This side wall of a robot's shin links knee and ankle and holds two ankle modules against a second wall. In mm: x from the leg's midplane, y rearward, z above the floor. Screw circles start 30° off vertical.

- Knee output, facing +x: x 35.5, y 0, z 480; 24 spigot; six M5 on 46; 5 dowel on that circle, 60° rearward of straight up. A 4 mm cable leaves its bore and runs down to z 400.
- Module faces at x 23.75, y −11. At z 266: 54 pilot, six M3 on 62. At z 350: 55 cap, six M3 on 62.
- Spacers, ending at x 23.75: M4 at y ±14, z 416 and 220.
- Ankle bush, 12 outside: y 0, z 70.
- Grommet for a 12 hole in a 5 wall: y −11, z 308.
- Ankle crank on the output of the module at z 266: turns outside x 30.75, its pin 48 from the axis, level and rearward at rest. Its rod hangs at x 23.55, behind the wall, from an eye 17 across and 6 wide. The foot pitches 40° toes up and 30° toes down, and rolls 20° each way.
- Load: 590 N up the midplane, doubled in a step; knee torque 123 N m.
- 60 yearly.

The knee's output lies about 12 mm outside the plane of the ankle modules, so the wall needs a step. I mill wall and step from one piece of 7075-T6; a bolted adapter would put a joint where the load is highest.

Below, the wall is 6 mm thick and follows the two modules down to a 24 mm eye for the ankle bush. Above, an 8 mm neck, 56 mm wide, reaches the knee. A solid block from z 404 to 426 joins them.

The neck is the weak place, since the weight passes 39.5 mm beside it. An 8.5 mm cable slot leaves 47.5 × 8 mm. In a step, 1,180 N × 39.5 mm gives 92 MPa; the knee's torque adds 30 MPa.

The upper spacer screws are sunk 13.75 mm into the block, so they clamp the same 6 mm as the lower ones. A 1 mm recess thins the wall to the grommet's 5 mm. A long slot above the ankle saves weight.

The rear edge is hollowed for the eye of the ankle rod, but not far enough for every stance. With the toes 40° up and the foot rolled 20° down on this side, the crank points 48° below level. There the eye would run 3.7 mm into the edge beside the lower spacer, and about 3 mm into the spacer itself, so a deeper hollow alone won't do. The controller must hold the crank to 42° below level, where the rod end's shank passes the spacer by 0.4 mm. That leaves only about 8° of that roll at full toe lift, so the foot's range in the brief isn't met.

The whole 20° of that roll would take a lower spacer 8 mm further forward, with its screws in both walls and the shell's posts that stand on it. The eye would then pass the spacer by 2 mm. This wall's corner and long slot would follow, and a hollow of 10 mm radius about the pin's lowest place, y 21, z 230, would clear the eye by 1.4 mm. But the brief sets those screws at y ±14, and the other wall and the shell are made to suit, so this wall keeps to it. Whether to move the spacer in all these parts or to accept the lost roll is for the lead engineer to choose.

Upward, the lower module's own body limits the crank, and no edge of this wall can change that. With the toes 30° down and the foot rolled 20° up on this side, the crank points 39° above level and the rod's axis passes the module's at 38.9 mm. The rod end's shank, 5 mm in radius, then runs 1.1 mm into the module's 35 mm. The controller must hold the crank to 33° above level, which leaves about 9° of that roll at full toe drop. More would take another crank or rod end; that choice is the lead engineer's.

The part in build123d (millimetres):

```python
"""Shin main plate. The shin's main plate, stepped out to the knee's output."""

import math
from dataclasses import dataclass
from build123d import *

X = Vector(1, 0, 0)
Z = Vector(0, 0, 1)
CLEAR = {2: 2.4, 2.5: 2.9, 3: 3.4, 4: 4.5, 5: 5.5, 6: 6.6}
SINK = {2.5: 5, 3: 6, 4: 7.5, 5: 9}
SUNK = 0.2  # a sunk M3 head lies this far under the face; the knee's M5 heads stand 0.8 proud of the thinner neck
LEAD = 0.5  # lead-in chamfers


@dataclass(frozen=True)
class Module:
    """A joint module. Its output face lies at z = 0 and looks up; its body lies below."""

    name: str
    d: float  # outside
    plate: float  # thickness of the ring that it is bolted into
    gear: float  # lengths of gear, motor housing and cap, and the cap's flange
    motor: float
    cap: float
    flange: float
    cap_d: float
    pilot: float  # mounting: pilot, bolt circle, thread, screws in front, tie screws behind
    pcd: float
    screw: float
    count: int
    ties: int
    boss: float  # output: diameter, depth, bolt circle, thread, spigot, dowel
    hub: float
    out_pcd: float
    out_screw: float
    spigot: float
    dowel: float
    roller: float  # half diagonal of the crossed rollers
    flex: float  # flexspline and the width of its teeth
    teeth: float
    stator: float  # stator, outside and bore
    gap: float
    journal: float  # rotor bearings, bore and outside
    race: float
    tube: float  # cable tube, outside
    brake: float  # brake, height and bolt circle
    brake_pcd: float
    cable: float  # the wires that pass it, as one bundle
    lengths: tuple  # screws: front, tie, tie through a ring, sunk and proud on the output
    ratio: int
    lead_r: float  # the motor's three wires: their place and their diameter
    lead: float
    motor_socket: tuple  # mated with its plug: wide, high and long
    plugs: tuple  # a socket of the chain: the edges of its plugs, across it, and their mated length
    plug_long: float
    reach: tuple  # radii of the mouths of the outer sockets, which face +x and -x, and of the inner one, which faces the bore from +y
    hatch: tuple  # hole in the cap's floor over the bore and the inner socket, and its offset
    variant: str = ""  # with another gear: its name, and what a long cup adds to the flat one's length
    cup: float = 0

    face = property(lambda m: -m.plate - 1)  # mounting face
    gear_end = property(lambda m: m.face - m.gear - m.cup)
    wall = property(lambda m: m.gear_end - m.motor)  # the housing's rear face
    seat = property(lambda m: m.wall - m.flange)  # rear mounting face
    end = property(lambda m: m.wall - m.cap)
    back = property(lambda m: m.wall - CAP_WALL)  # the brake stands here
    rings = property(lambda m: m.back - m.brake)  # the encoder rings begin here
    deck = property(lambda m: m.rings - ENCODER_ROOM - BOARD)  # the driver's rear face
    track = property(lambda m: m.deck + BOARD + READ_GAP)  # the encoder rings' magnetised faces
    port = property(lambda m: (m.deck + m.end + CAP_WALL) / 2)  # height of its sockets
    room = property(lambda m: m.cap_d - 2 * CAP_WALL)
    bore = property(lambda m: m.tube - 2 * TUBE_WALL)
    hollow = property(lambda m: m.tube + 2.25)  # the rotor's bore
    socket_half = property(lambda m: m.plugs[-1][1])
    land = property(lambda m: m.journal + 2)  # seat of magnets and wave generator
    tail = property(lambda m: m.journal - 1)  # seat of brake hub and encoder ring
    ring = property(lambda m: m.d / 2 + (1 if m.d < 80 else 0.5))  # radius of a mounting ring
    disc = property(lambda m: m.out_pcd / 2 + m.out_screw + 2.5)  # radius of an output flange


LARGE = Module("Large", d=85, plate=7, gear=25, motor=24, cap=22, flange=3, cap_d=66, pilot=65, pcd=75, screw=4, count=8, ties=6, boss=59, hub=20, out_pcd=46, out_screw=5, spigot=24, dowel=5,
               roller=3.5, flex=58, teeth=7, stator=68, gap=42, journal=20, race=27, tube=15, brake=7.5, brake_pcd=52, cable=6.5, lengths=(10, 35, 40, 12, 12), ratio=100,
               lead_r=27, lead=2.1, motor_socket=(16, 5.6, 14), plugs=((-10, 1), (2, 10)), plug_long=14, reach=(29, 13), hatch=(40, 10))
MEDIUM = Module("Medium", d=70, plate=6, gear=22, motor=23, cap=22, flange=2.5, cap_d=55, pilot=54, pcd=62, screw=3, count=6, ties=6, boss=48, hub=16, out_pcd=36, out_screw=4, spigot=24, dowel=4,
                roller=3, flex=44, teeth=6, stator=50, gap=30, journal=20, race=27, tube=15, brake=7.5, brake_pcd=45, cable=4, lengths=(8, 30, 40, 10, 16), ratio=160,
                lead_r=22, lead=1.3, motor_socket=(11, 3.2, 8), plugs=((-5, 5),), plug_long=8, reach=(24.5, 13), hatch=(32, 8.5))
SMALL = Module("Small", d=52, plate=5, gear=16, motor=19, cap=19, flange=2, cap_d=40, pilot=38, pcd=46, screw=2.5, count=6, ties=4, boss=33, hub=12, out_pcd=25, out_screw=3, spigot=14, dowel=2,
               roller=2, flex=29, teeth=4.5, stator=38, gap=22, journal=15, race=21, tube=10, brake=6.5, brake_pcd=31, cable=3, lengths=(6, 25, 30, 8, 8), ratio=100,
               lead_r=15.3, lead=1.1, motor_socket=(8, 2.8, 6), plugs=((-3.75, 3.75),), plug_long=6, reach=(17, 10), hatch=(24, 5.5))
CAP_WALL = 1.5
TUBE_WALL = 0.5
BOARD = 1.6
ENCODER_ROOM = 3.4
READ_GAP = 0.5
FLANGE = {LARGE: 9, MEDIUM: 8, SMALL: 6}  # output flanges with sunk screws
ANKLE_Z = 70
KNEE_Z = 480
PIVOT = dict(pin=10, thread=8, bush=12, long=6, collar=18, lip=1, head=14, high=4, reach=8)
CABLE_HOLE = 12  # the plugs pass it before its slit grommet goes in
GROMMETS = {CABLE_HOLE: 5, LARGE.spigot: 5}  # their lengths
KNEE = Plane((35.5, 0, KNEE_Z), x_dir=Z, z_dir=X)
KNEE_OUT = Plane(KNEE.origin, x_dir=-Z, z_dir=X)
SHIN_HALF = (MEDIUM.face - MEDIUM.seat) / 2
ANKLE_DRIVES = [Plane((side * (SHIN_HALF - MEDIUM.face), -11, z), x_dir=Z, z_dir=X * side) for side, z in ((-1, 350), (1, 266))]
SPACERS_Z = (416, 220)
SPACER_HALF = 20
SPACER_SCREWS_Y = (-14, 14)


def at_x(x):
    """Sketch plane (y, z) that looks toward +x."""
    return Plane.YZ.offset(x)


def behind(plane):
    """The same plane, seen from the other side, with its x kept."""
    return Plane(plane.origin, x_dir=plane.x_dir, z_dir=-plane.z_dir)


def polar(r, angle):
    return r * math.cos(math.radians(angle)), r * math.sin(math.radians(angle))


def bolt_circle(d, count):
    return [polar(d / 2, (k + 0.5) * 360 / count) for k in range(count)]


def outline(plane, *rounds):
    """A sketch whose edge runs anticlockwise round circles (x, y, radius), as a belt does; a negative radius is a hollow, 0 a corner."""
    normals = [math.degrees(math.atan2(b[1] - a[1], b[0] - a[0]) - math.acos((a[2] - b[2]) / math.dist(a[:2], b[:2]))) for a, b in zip(rounds, rounds[1:] + rounds[:1])]
    on = lambda c, angle: Vector(c[:2]) + Vector(polar(c[2], angle))
    with BuildSketch(plane) as sketch:
        with BuildLine():
            for k, c in enumerate(rounds):
                come, go = normals[k - 1], normals[k]
                turn = (go - come) % 360 - 360 * (c[2] < 0)
                if c[2]:
                    ThreePointArc(on(c, come), on(c, come + turn / 2), on(c, go))
                Line(on(c, go), on(rounds[(k + 1) % len(rounds)], go))
        make_face()
    return sketch.sketch


def leg(plane, r, length, half=0, flat=0):
    """A round head of radius r with a leg along x that tapers to the half width; with flat, it ends in a parallel neck that long."""
    half = half or r
    blends = [(length - flat, side * (half + 7), -7) for side in (-1, 1)] if flat else []
    return outline(plane, (0, 0, r), *blends[:1], (length, -half, 0), (length, half, 0), *blends[1:])


def window(plane, radius, *corners):
    """A polygon with round corners."""
    with BuildSketch(plane) as sketch:
        Polygon(*corners, align=None)
        if radius:
            fillet(sketch.vertices(), radius)
    return sketch.sketch


def rectangle(plane, x0, x1, y0, y1, radius=0):
    return window(plane, radius, (x0, y0), (x1, y0), (x1, y1), (x0, y1))


def half_section(*points):
    """Half a section (diameter, z), to revolve about z."""
    return window(Plane.XZ, 0, *[(d / 2, z) for d, z in points])


def cut_in(plane, points, *section):
    """Round holes of that half section, from the plane downward."""
    tool = Solid.revolve(half_section((0, section[0][1]), *section, *[(0, section[-1][1])] * bool(section[-1][0])).face(), 360, Axis.Z)
    add([plane.location * Pos(*p) * tool for p in points], mode=Mode.SUBTRACT)


def drill(plane, points, d, depth, lead=0):
    cut_in(plane, points, *([(d + 2 * lead, 0), (d, -lead)] if lead else [(d, 0)]), (d, -depth))


def screw_holes(plane, points, m, depth, sunk=0):
    """Clearance holes, counterbored to the depth sunk."""
    cut_in(plane, points, *[(SINK.get(m), 0), (SINK.get(m), -sunk)] * bool(sunk), (CLEAR[m], -sunk), (CLEAR[m], -depth))


def front_mount(m, plane):
    """Pilot bore and sunk screw holes in the ring that a module is bolted to by its gear."""
    drill(behind(plane.offset(m.face)), [(0, 0)], m.pilot, m.plate, LEAD)
    screw_holes(plane.offset(-1), bolt_circle(m.pcd, m.count), m.screw, m.plate, m.screw + SUNK)


def rear_mount(m, plane, thick=0):
    """Bore and tie screw holes in the ring that sits on a module's cap."""
    drill(plane.offset(m.seat), [(0, 0)], m.cap_d, thick or m.plate, LEAD)
    screw_holes(plane.offset(m.seat), bolt_circle(m.pcd, m.ties), m.screw, thick or m.plate)


def dowel_place(m):
    return [polar(m.out_pcd / 2, 120)]


def output_mount(m, plane, thick, sunk=True, slot=0, skip=0):
    """Pilot bore, screw holes but for the first skip, and dowel hole in a flange on a module's output, and a cable slot that long along x."""
    drill(behind(plane), [(0, 0)], m.spigot, thick, LEAD)
    screw_holes(plane.offset(thick), bolt_circle(m.out_pcd, 6)[skip:], m.out_screw, thick, (thick - FLANGE[m] + m.out_screw + SUNK) * sunk)
    drill(plane.offset(thick), dowel_place(m), m.dowel, thick)
    if slot:
        half = m.cable / 2 + 1
        extrude(outline(plane, (0, 0, half), (slot - half, 0, half)), thick, mode=Mode.SUBTRACT)


SPACER_HOLES = [(y, z) for y in SPACER_SCREWS_Y for z in SPACERS_Z]
SHIN_TOP = SPACERS_Z[0] + 10
KNEE_NECK = 28


def shin_plate(side, *top):
    """From the corners at the top spacer past both ankle modules to the ankle's eye."""
    m, plane, (upper, lower) = MEDIUM, at_x(side * SHIN_HALF), [(d.origin.Y, d.origin.Z, MEDIUM.d / 2) for d in ANKLE_DRIVES]
    thick, between = side * m.plate, (upper[1] + lower[1]) / 2
    extrude(outline(plane, (0, ANKLE_Z, 12), (SPACER_SCREWS_Y[1], SPACERS_Z[1], SPACER_HALF - SPACER_SCREWS_Y[1]), (lower[0] + 39, lower[1] - 31, -13), lower, (upper[0] + 37, between, -14), upper, *top, upper, lower), thick)
    extrude(outline(plane, (-1.5, 110, 7), (-8, 190, 17)), thick, mode=Mode.SUBTRACT)
    hole, lip = CABLE_HOLE, m.plate - GROMMETS[CABLE_HOLE]
    cut_in(Plane((side * (SHIN_HALF + m.plate), upper[0], between), z_dir=X * side), [(0, 0)], (hole + 1.5, 0), (hole + 1.5, -lip), (hole, -lip), (hole, -m.plate))
    drill(Plane((side * SHIN_HALF, 0, ANKLE_Z), z_dir=X * -side), [(0, 0)], PIVOT["bush"], m.plate, LEAD)
    for drive in ANKLE_DRIVES:
        (front_mount if drive.z_dir.X * side > 0 else rear_mount)(m, drive)


m, thick, low = LARGE, FLANGE[LARGE] - 1, SPACERS_Z[0] - 12
outside = at_x(KNEE.origin.X + thick)
with BuildPart() as part:
    shin_plate(1, (KNEE_NECK, low, 0), (KNEE_NECK, SHIN_TOP, 0), (-KNEE_NECK, SHIN_TOP, 0), (-KNEE_NECK - 10, low, -10))
    extrude(rectangle(outside, -KNEE_NECK, KNEE_NECK, low, SHIN_TOP), SHIN_HALF - outside.origin.X)
    extrude(leg(KNEE_OUT, m.disc - 0.5, KNEE_Z - low, KNEE_NECK), thick)
    output_mount(m, KNEE_OUT, thick, slot=KNEE_Z - low + 5)
    for y, z in SPACER_HOLES:
        screw_holes(outside, [(y, z)], 4, outside.origin.X - SHIN_HALF, outside.origin.X - SHIN_HALF - MEDIUM.plate)

result = part.part
```
